- Two of these, alike, ring three fan openings in a cabinet's flat roof and keep standing water out of them.
- Datum: centre of the middle opening, on the roof's top face.
- Openings: 154 across, in a row at 240 pitch. Their finger guards reach 78 from each centre, along the row and across it.
- Filter strips 10 thick lean on the ring's outside, 380 from the datum along the row and 95 across it.
- A hood covers all: underside 40.8 above the roof, skirt ending 12.3 above it and standing 30 outside the ring.
- 300 m³/h leaves over the ring. Splash from any side must find no straight way in.
- The roof is of welded, coated steel.
- 600 a year.

The height is a balance. The ring has to stand above the skirt's lower edge, yet leave the air a way out beneath the hood. At 20 high it overlaps the skirt by 7.7 and leaves a gap of 20.8. Around 1.9 m of ring that is 0.04 m², so 300 m³/h passes at 2.1 m/s.

Each piece is a U of DC01, 1.9 thick: a web 760 long and two legs of 95. It is laser cut and folded twice. Two of them meet in the middle of the short sides and make the 760 × 190 that the filters lean on. Inside, 15 stays free beside the finger guards.

The steel welds to the roof. The seam, where water would stand, is sealed and then coated with the roof. The piece has no holes and no hand, so either one fits either side.

The model, in build123d:

```python
"""Fan curb. x runs along the row, z up from the roof; origin in the middle of the web's outer face, so the brief's datum lies at y = -95."""

import math
from functools import cache
from build123d import *

FRAME_T = 1.9
CURB_SIZE, CURB_H = (760, 190), 20


def prism(sketch, start, end, plane=Plane.XY, mode=Mode.ADD, taper=0):
    """Extrudes a sketch along the plane's normal, from start to end."""
    extrude(plane.offset(start) * sketch, abs(end - start), dir=plane.z_dir * math.copysign(1, end - start), taper=taper, mode=mode)


def folded(points, t, radius=None):
    """Section of a folded sheet: the points run along one face, and the metal lies to their left."""
    near, radius = [Vector(p) for p in points], radius or t
    ways = [(b - a).normalized() for a, b in zip(near, near[1:])]
    lefts = [Vector(-w.Y, w.X) for w in (ways[0], *ways, ways[-1])]
    far = [p + (a + b) * (t / (1 + a.dot(b))) for p, a, b in zip(near, lefts, lefts[1:])]
    with BuildSketch() as s:
        Polygon(*near, *far[::-1], align=None)
        for k in range(1, len(near) - 1):
            outside, inside = (near[k], far[k]) if ways[k - 1].cross(ways[k]).Z > 0 else (far[k], near[k])
            fillet(s.vertices().sort_by_distance(inside)[0], radius)
            fillet(s.vertices().sort_by_distance(outside)[0], radius + t)
    return s.sketch


def u_section(width, depth, t, radius=None):
    return folded([(width / 2, -depth), (width / 2, 0), (-width / 2, 0), (-width / 2, -depth)], t, radius)


@cache
def make_fan_curb():  # half of the upstand that keeps the roof's water from the fans
    length, width = CURB_SIZE
    with BuildPart() as p:
        prism(u_section(length, width / 2, FRAME_T), 0, CURB_H)
    return p.part


result = make_fan_curb()
```
